A robot arm stands on a hollow square steel column. This part joins the column's lower end to the floor.

Datum: the column's axis at floor level.

- Floor: eight M24 anchors at x and y of -200, 0 and 200 mm, none in the middle.
- Column: 508 mm square outside, 12.7 mm wall, 25.4 mm outer corner radius, centred on the datum. It is joined permanently.
- The anchor nuts are tightened from inside the column, through a hatch.
- Load: 860 kg of weight, and an overturning moment of up to 15,000 N m in any direction.
- Room: a 650 mm square of floor.
- Indoors, floor washed now and then.
- 1,200 a year.

The anchors stand inside the column, so the plate needs no bolting flange outside it. But a plate with the column's own outline, 508 mm square, ends flush with the column and leaves no ledge for a fillet weld round the outside. So I make it 530 mm square with 36.4 mm corners: that gives an 11 mm ledge for an 8 mm fillet, too narrow to trip over, and still fits the 650 mm square of floor.

Thickness follows from the pull on the anchors. Tipping about one edge, the far row of three takes 15,000/0.465 = 32 kN, or 11 kN each if the weight's help is ignored. Each anchor sits 41 mm from the column's inner face. On a strip 200 mm wide and 25.4 mm thick that bends the plate to about 21 MPa. Strength is ample, and the thick plate keeps the tall column from rocking.

Mild steel S235 welds readily to the column. The outline and all eight holes are flat shapes, so one laser cut makes the part. The holes are 26 mm, which gives the M24 anchors 2 mm of play for errors in the floor. Paint goes on after welding.

The model, in FreeCAD:

```python
"""Anchor plate."""

import FreeCAD as App
import Part
from FreeCAD import Vector

COLUMN_W, COLUMN_R = 508, 25.4
WELD_LEDGE = 11  # all round the column, for an 8 mm fillet weld
PEDESTAL_PLATE_T = 25.4
ANCHOR_PITCH, ANCHOR_D = 200, 26  # for M24 floor anchors
ANCHOR_HOLES = [(i * ANCHOR_PITCH, j * ANCHOR_PITCH) for i in (-1, 0, 1) for j in (-1, 0, 1) if i or j]

PLATE_HALF = COLUMN_W / 2 + WELD_LEDGE

plate = Part.makeBox(2 * PLATE_HALF, 2 * PLATE_HALF, PEDESTAL_PLATE_T, Vector(-PLATE_HALF, -PLATE_HALF, 0))
upright_edges = [e for e in plate.Edges if abs(e.CenterOfMass.z - PEDESTAL_PLATE_T / 2) < 0.001]
plate = plate.makeFillet(COLUMN_R + WELD_LEDGE, upright_edges)

holes = [Part.makeCylinder(ANCHOR_D / 2, PEDESTAL_PLATE_T + 2, Vector(x, y, -1)) for x, y in ANCHOR_HOLES]

result = plate.cut(holes)
Part.show(result)
```
